- Side wall of a drone's electronics bay, between two flat aluminium plates 42 mm apart. Datum: centre of the lower plate's top face; the nose points to -y.
- It also keeps the plates from sliding over each other, with up to 300 N between them.
- Screw holes in both plates, 3.1 mm: (±44, ±86) and (±86, ±44).
- A 1.5 mm foam ring lies on each plate and should be squeezed by a third.
- Plates are 190 mm square. Arm brackets stand across the corners, 104 mm from the centre; leave 2.4 mm there for a seal of 4 mm foam.
- Electronics reach y = 86 between x = ±25.
- A cable loom enters at each corner, 3 mm beside the diagonal (clockwise, seen from above) and 21 mm up. Its 15.6 × 8.2 mm plug is already fitted.
- Oval USB socket, 17.8 × 7.8 mm, in the front wall at x = 15, 13.5 mm up.
- The upper plate has an 18 mm round bulge at (0, -95).
- Drizzle and dust. 600 a year.

Sealing, stiffness and several openings in one wall suit a moulding. Glass-filled nylon gives the stiffness and holds tapping screws.

The wall is 1.6 mm thick and 40 mm high. Eight bosses stand 1 mm beyond each rim and touch the plates, so they set the foam at 1 mm however hard the screws are pulled. A wall is stiff only along its length, so 300 N of sliding square to one side goes through the two walls that lie along it: four bosses, 75 N each. A 3 mm rib ties each boss to the wall, which then works as a shear web.

The corners are cut back to 101.6 mm from the centre at the upper rim, which leaves the seal's 2.4 mm. The draft widens this to 3.1 mm at the lower rim, where 4 mm foam is still squeezed by over a fifth. Their loom notches are 10 mm wide and open at the top, so looms with finished plugs are laid in. The open notch also needs no slide in the mould; only the USB port does. The walls have 1 degree of draft. A small nose follows the upper plate's bulge, so that the rim is supported all round.

The part in build123d (millimetres):

```python
"""Shell. Its bosses stand on both plates, and so set the squeeze of the gaskets.

z = 0 is the lower rim, 1 mm above the lower plate's top face.
"""

from math import cos, radians, sin, sqrt, tan
from build123d import *

DRAFT = 1
PILOT = {2.2: 1.8, 2.9: 2.3}  # for tapping screws
CORNERS = range(4)
FORK_H = 42
RIM_GAP = 1
FORK_FOAM_GAP = 2.4
SHELL_HALF, SHELL_WALL, SHELL_H = 92, 1.6, FORK_H - 2 * RIM_GAP
SHELL_SCREW = (44, 86)
SHELL_BOSS = 6
SHELL_RIB = 3
NOSE_Y, NOSE_D, NOSE_DROP = -95, 18, 19  # follows the upper plate's bulge
PORT_X, PORT_Z, PORT = 15, 12.5, (18, 8)
LOOM_Y = -3
LOOM_WAY = (10, 18)
JOINT_R = 140
FORK_L = 36
UP = (Align.CENTER, Align.CENTER, Align.MIN)
CUT = Mode.SUBTRACT


def polar(r, angle):
    return r * cos(radians(angle)), r * sin(radians(angle))


def four(x, y):
    return [(x, y), (-x, y), (-x, -y), (x, -y)]


def at_corner(k, u, v, *radius):
    """A point given along and across the diagonal of corner k."""
    (a, b), (c, d) = polar(u, 45 + 90 * k), polar(v, 135 + 90 * k)
    return (a + c, b + d, *radius)


def level(z):
    return Plane.XY.offset(z)


def underside(z):
    """Looks down from height z; y is mirrored."""
    return Plane((0, 0, z), (1, 0, 0), (0, 0, -1))


def figure(corners, plane=Plane.XY):
    """A closed outline through corners (x, y) or (x, y, radius)."""
    with BuildSketch(plane) as outline:
        Polygon(*[corner[:2] for corner in corners], align=None)
        for x, y, *radius in corners:
            if radius:
                fillet(outline.vertices().sort_by_distance((x, y, 0))[0], radius[0])
    return outline.sketch


def octagon(half, diagonal, radius):
    across = half * sqrt(2) - diagonal
    return [at_corner(k, diagonal, side * across, radius) for k in CORNERS for side in (-1, 1)]


def pegs(places, d, height, plane=Plane.XY, draft=DRAFT, mode=Mode.ADD):
    """Moulded bosses or core pins that rise from a plane and narrow as they go."""
    with Locations(plane), Locations(*places):
        Cone(d / 2, d / 2 - height * tan(radians(draft)), height, align=UP, mode=mode)


SHELL_SCREWS = four(*SHELL_SCREW) + four(*reversed(SHELL_SCREW))


def shell_outline(inset):
    return octagon(SHELL_HALF - inset, JOINT_R - FORK_L - FORK_FOAM_GAP - inset, 8 - inset)


def shell_body(inset):
    with BuildPart() as body:
        extrude(figure(shell_outline(inset), level(SHELL_H)), -SHELL_H, taper=DRAFT)
        with BuildPart() as nose:
            pegs([(0, -NOSE_Y)], NOSE_D - 2 * inset, NOSE_DROP - inset, underside(SHELL_H))
            fillet(nose.edges().sort_by(Axis.Z)[0], 5 - inset)
    return body.part


def shell_notches():
    """Open toward the top, so that the cable looms are laid in."""
    with BuildPart() as notches:
        for k in CORNERS:
            side = Plane(Rot(0, 0, 45 + 90 * k) * Location(Plane.YZ.offset(JOINT_R - FORK_L - FORK_FOAM_GAP)))
            low, half = (SHELL_H - LOOM_WAY[1]) / 2, LOOM_WAY[0] / 2
            extrude(figure([(LOOM_Y - half, low, 4), (LOOM_Y + half, low, 4), (LOOM_Y + half + 1, SHELL_H), (LOOM_Y - half - 1, SHELL_H)], side), 4, both=True)
    return notches.part


def shell_pilots(face):
    """The core pins of the bosses, which meet half way."""
    with BuildPart() as pins:
        pegs(SHELL_SCREWS, PILOT[2.9] + 0.1, FORK_H / 2, face, DRAFT / 2)
    return pins.part


along, out = SHELL_SCREW
wall = SHELL_HALF - 1
with BuildPart() as shell:
    add(shell_body(0))
    add(shell_body(SHELL_WALL), mode=CUT)
    add(shell_notches(), mode=CUT)
    pegs(SHELL_SCREWS, SHELL_BOSS, SHELL_H + RIM_GAP, draft=DRAFT / 2)
    pegs(SHELL_SCREWS, SHELL_BOSS, RIM_GAP, underside(0))
    with BuildSketch() as ribs, PolarLocations(0, 4), Locations((out, -along), (out, along)):
        Rectangle(wall - out, SHELL_RIB, align=(Align.MIN, Align.CENTER))
    extrude(ribs.sketch, SHELL_H, taper=DRAFT / 2)
    for face in (level(-RIM_GAP), underside(SHELL_H + RIM_GAP)):
        add(shell_pilots(face), mode=CUT)
    with BuildSketch(Plane.XZ.offset(SHELL_HALF)), Locations((PORT_X, PORT_Z)):
        SlotOverall(*PORT)
    extrude(amount=-4, mode=CUT)

result = shell.part
```
